- Two of these plates, level and 133 mm apart, hold the upright pivot on which an excavator robot's boom swings.
- Datum: the swing axis, X pointing forward.
- Pivot boss: 96 mm outside diameter, on the axis, welded in.
- Side webs: upright, inner faces at y = ±80, running back from x = −80. They carry the lugs to the deck.
- Nose plates: 10 mm thick, upright between the lugs and welded to both, outer faces at y = ±80, from x = −80 to 8.
- Hoses: a flat bundle 115 mm wide rises through the upper lug at x = −123.
- The swinging post keeps outside a radius of 93 mm round the axis, in front and at the sides.
- Load: the laden arm's 12.6 kN m, which pulls one lug and pushes the other with 95 kN along the boom. The boom swings up to 50° to either side of X.
- Outdoors, with mud and shocks. Four a year.

With the boom straight ahead, the load is a straight pull or push from the boss back into the webs, so a flat plate does the job: 20 mm S355, laser cut. The nose is an 80 mm radius round the boss, which clears the post by 13 mm; at full swing the post's rear corners pass the straight edges behind it by 4.6 mm. Beside the 96.4 mm hole 31.8 mm is left on each side, so the pull makes 95,000 / (2 × 31.8 × 20) = 75 MPa.

Behind the nose the plate is 160 mm wide, which fills the space between the webs, and it runs back to x = −260 for long welds.

The hoses need a window, 65 × 120 mm with 20 mm corners. It leaves a 20 mm strip on each side, the weakest section: 95,000 / (2 × 20 × 20) = 119 MPa with the boom straight ahead, even without help from the webs alongside. As that is acceptable, the lower lug keeps the same window, and one cutting profile serves both.

With the boom swung 50° aside, 95 × sin 50° = 73 kN goes across the lug. The strips alone cannot take that: (73,000 / 2) × (65 / 2) / (20 × 20² / 6) = 890 MPa, and S355 of this thickness yields at 345 MPa. As drawn, the nose plates are welded to the lugs only, which leaves it to them. So the nose plates' designer is asked for an 8 mm fillet weld from each plate to the front end of its web, over its full height of 113 mm; the bracket must not be made without it.

The pushes on the two lugs are opposite, so they twist the bracket by 73 × 0.133 = 9.7 kN m. The nose plates, 150 mm apart between their middles, then pass this to the webs as 65 kN, up on one side and down on the other. That makes 65,000 / (113 × 5.6) = 103 MPa in the weld, and bends each lug between boss and nose plate with 32,500 × 27 / (88 × 20² / 6) = 150 MPa.

The part in build123d (millimetres):

```python
"""Bracket lug. The swing axis, the brief's datum, stands at x = SWING_X; the plate's underside is z = 0."""

import functools
import math
from collections import namedtuple
from build123d import *

def polar(r, degrees, about=(0, 0)):
    return about[0] + r * math.cos(math.radians(degrees)), about[1] + r * math.sin(math.radians(degrees))


S355 = "structural steel S355"
YELLOW = "#e8d200 paint"
SLIP = 0.4  # a cut hole over the boss or tube that is welded into it
FLOOR_T = 20
SWING_X = 880
BRACKET_Y = 80
KING_D = 96
Eye = namedtuple("Eye", "x y r")
PIECES = {}


def both_ways(*corners):
    """Corners on the +y side, then their mirror images in the reverse order."""
    return [*corners, *(c._replace(y=-c.y) if isinstance(c, Eye) else (c[0], -c[1], *c[2:]) for c in corners[::-1] if c[1])]


def outline(*corners):
    """A sketch through corners: (x, y) is sharp, (x, y, r) is rounded, and an Eye is wrapped round."""
    if sum(a[0] * b[1] - a[1] * b[0] for a, b in zip(corners, corners[1:] + corners[:1])) < 0:
        corners = corners[::-1]
    sides = []
    for a, b in zip(corners, corners[1:] + corners[:1]):
        ra, rb = (c.r if isinstance(c, Eye) else 0 for c in (a, b))
        heading = math.degrees(math.atan2(b[1] - a[1], b[0] - a[0]) + math.asin((ra - rb) / math.dist(a[:2], b[:2])))
        sides.append([polar(ra, heading - 90, a), polar(rb, heading - 90, b), heading])
    for k, corner in enumerate(corners):
        if len(corner) == 3 and not isinstance(corner, Eye):
            back = corner[2] * abs(math.tan(math.radians(sides[k][2] - sides[k - 1][2]) / 2))
            sides[k - 1][1], sides[k][0] = polar(-back, sides[k - 1][2], corner), polar(back, sides[k][2], corner)
    with BuildSketch() as sketch:
        with BuildLine():
            for before, side in zip(sides[-1:] + sides, sides):
                if math.dist(before[1], side[0]) > 1e-6:
                    TangentArc(before[1], side[0], tangent=polar(1, before[2]))
                Line(side[0], side[1])
        make_face()
    return sketch.sketch


def oblong(x0, x1, y0, y1, r=0):
    return outline(*[(x, y, r) if r else (x, y) for x, y in ((x0, y0), (x1, y0), (x1, y1), (x0, y1))])


def plate(shape, t, holes=(), windows=(), plane=Plane.XY):
    """A flat plate; holes are (diameter, places). It stands on Plane.XY, and lies evenly about any other plane."""
    with BuildPart() as part:
        with BuildSketch(plane):
            add(shape)
            for window in windows:
                add(window, mode=Mode.SUBTRACT)
            for d, places in holes:
                with Locations(*[tuple(p[:2]) for p in places]):
                    Circle(d / 2, mode=Mode.SUBTRACT)
        if plane == Plane.XY:
            extrude(amount=t)
        else:
            extrude(amount=t / 2, both=True)
    return part.part


def listed(entry, more=""):
    def note(function):
        make = functools.cache(function)
        make.piece = function.__name__[5:].replace("_", " ").capitalize() + more
        PIECES[make.piece] = entry if "bought" in entry else {"folder": function.__name__[5:], **entry}
        return make
    return note


def made(material, finish=YELLOW):
    return listed({"material": material, "finish": finish})


@made(S355)
def make_bracket_lug():
    return plate(outline(*both_ways(Eye(SWING_X, 0, BRACKET_Y), (620, BRACKET_Y))), FLOOR_T, [(KING_D + SLIP, [(SWING_X, 0)])], [oblong(725, 790, -60, 60, 20)])


result = make_bracket_lug()
```
